A 9 kg instrument package of up to 200 × 115 × 110 mm rides in the nose of a rover hull, hung from the rims of its two side walls, and this part carries it, bolted or strapped, through 3 g. From the hull's middle and the package's centre, the rims offer M4 threads at ±127 mm across, at 57 forward, 11 aft and 80 aft; a removable lid bow, 40 mm wide, crosses at 26 to 66 aft with its feet on the same rims, an amplifier's face stands 123 to one side below the rim, and motors lie 160 below it. Two end plates, 221 mm wide, will be welded in, and four trays are wanted a year.

The load is 9 × 9.81 × 3 = 265 N, hung from both rims. A U of 1.5 mm 5052-H32, laser cut and bent, carries it: 224 mm wide, 126 deep, with flanges that lie on the rims. That depth keeps it above the motors, and the legs stay 11 mm clear of the amplifier.

The bow's feet want the same stretch of rim, so each flange is notched 46 mm wide there, 3 mm clear on both sides. Behind the notch each leg runs on as an ear, 22 mm high, to the last screw. Without the ears the package's centre would lie only 11 mm from the end of the screwed length; with them it sits well between the screws.

The floor has six holes for M5 clinch nuts, on a pattern of 75 × 90 mm, and two slots of 28 × 3 for a strap, at ±102.5 mm. A package of full width reaches 100 mm from the middle; slots of 28 × 5 at ±96 would lie at 93.5 to 98.5, under it, so that it could be bolted but not strapped. From 101 to 104, the slots let the strap rise beside the package, and they end 4.5 mm short of the bends. The end plates make the U a box, which it needs against lengthwise bumps.

The part in CadQuery (millimetres):

```python
"""Payload tray. Hangs from the rims; an ear of each leg reaches past the lid's bow, so that the load lies between the screws. The load is bolted to six
M5 nuts in the floor, or strapped through the slots.

x = 0 is the hull's middle and the front is -y; the package's centre lies at y = -341. z = 0 is the floor's underside, 126 below the rims' top."""

import cadquery as cq

BODY_W = 300
LIGHT = 1.5
BEND_R = 2
RIM_Z = 472
BOW_Y = 295
BOW_W = 40
PAYLOAD_X, PAYLOAD_Y, PAYLOAD_Z = 112, (-410, -272), 346        # a tray for 9 kg hangs in each nose
PAYLOAD_DROP = 7
PAYLOAD_FLANGE_X, PAYLOAD_EAR, PAYLOAD_SCREW_X, PAYLOAD_SCREW_Y = 133, 22, 127, (-398, -330, -261)
TIE_PITCH = (75, 90)
TIE_SLOT = (28, 3)
TIE_SLOT_X = 102.5              # the strap rises beside a package of full width, which reaches 100
CLEAR = {3: 3.4, 4: 4.5, 5: 5.5, 6: 6.6, 8: 9.0}
CLINCH = {4: (5.4, 7.9), 5: (6.4, 8.7)}
BOTH = (-1, 1)

PAYLOAD_MID, PAYLOAD_L, PAYLOAD_H = sum(PAYLOAD_Y) / 2, PAYLOAD_Y[1] - PAYLOAD_Y[0], RIM_Z - PAYLOAD_Z
PAYLOAD_SCREWS = [(k * PAYLOAD_SCREW_X, y) for k in BOTH for y in PAYLOAD_SCREW_Y]


def round_bends(sheet, corners, radius):
    """Rounds the long edges that pass through the corners (x, z), on both sides of the tray."""
    return (
        sheet.edges("|Y")
        .filter(lambda e: any(abs(abs(e.Center().x) - x) < 0.01 and abs(e.Center().z - z) < 0.01 for x, z in corners))
        .fillet(radius)
    )


# the bent sheet
inner_x, top = PAYLOAD_X - LIGHT, PAYLOAD_H + LIGHT
half = [
    (PAYLOAD_X, 0),
    (PAYLOAD_X, PAYLOAD_H),
    (PAYLOAD_FLANGE_X, PAYLOAD_H),
    (PAYLOAD_FLANGE_X, top),
    (inner_x, top),
    (inner_x, LIGHT),
]
tray = (
    cq.Workplane("XZ", origin=(0, PAYLOAD_Y[0], 0))
    .polyline(half + [(-x, z) for x, z in half[::-1]])
    .close()
    .extrude(-(PAYLOAD_L + PAYLOAD_EAR))
)
tray = round_bends(tray, [(PAYLOAD_X, 0), (inner_x, top)], BEND_R + LIGHT)
tray = round_bends(tray, [(inner_x, LIGHT), (PAYLOAD_X, PAYLOAD_H)], BEND_R)

# room for the lid's bow, and below the ears
bow = (
    cq.Workplane("XY")
    .box(BODY_W, BOW_W + 6, BOW_W, centered=(True, True, False))
    .edges("|X")
    .fillet(4)
    .translate((0, -BOW_Y, PAYLOAD_H - PAYLOAD_DROP))
)
below_ears = (
    cq.Workplane("XY")
    .box(BODY_W, 2 * PAYLOAD_EAR, PAYLOAD_H, centered=(True, False, False))
    .edges("|X")
    .fillet(4)
    .translate((0, PAYLOAD_Y[1], -PAYLOAD_EAR))
)
tray = tray.cut(bow).cut(below_ears)

# strap slots, nuts and screws
slots = (
    cq.Workplane("XY")
    .pushPoints([(k * TIE_SLOT_X, PAYLOAD_MID) for k in BOTH])
    .slot2D(*TIE_SLOT, angle=90)
    .extrude(LIGHT)
)
tie_downs = (
    cq.Workplane("XY", origin=(0, PAYLOAD_MID, 0))
    .rarray(*TIE_PITCH, 3, 2)
    .circle(CLINCH[5][0] / 2)
    .extrude(LIGHT)
)
screws = (
    cq.Workplane("XY", origin=(0, 0, PAYLOAD_H))
    .pushPoints(PAYLOAD_SCREWS)
    .circle(CLEAR[4] / 2)
    .extrude(LIGHT)
)

result = tray.cut(slots).cut(tie_downs).cut(screws)
```
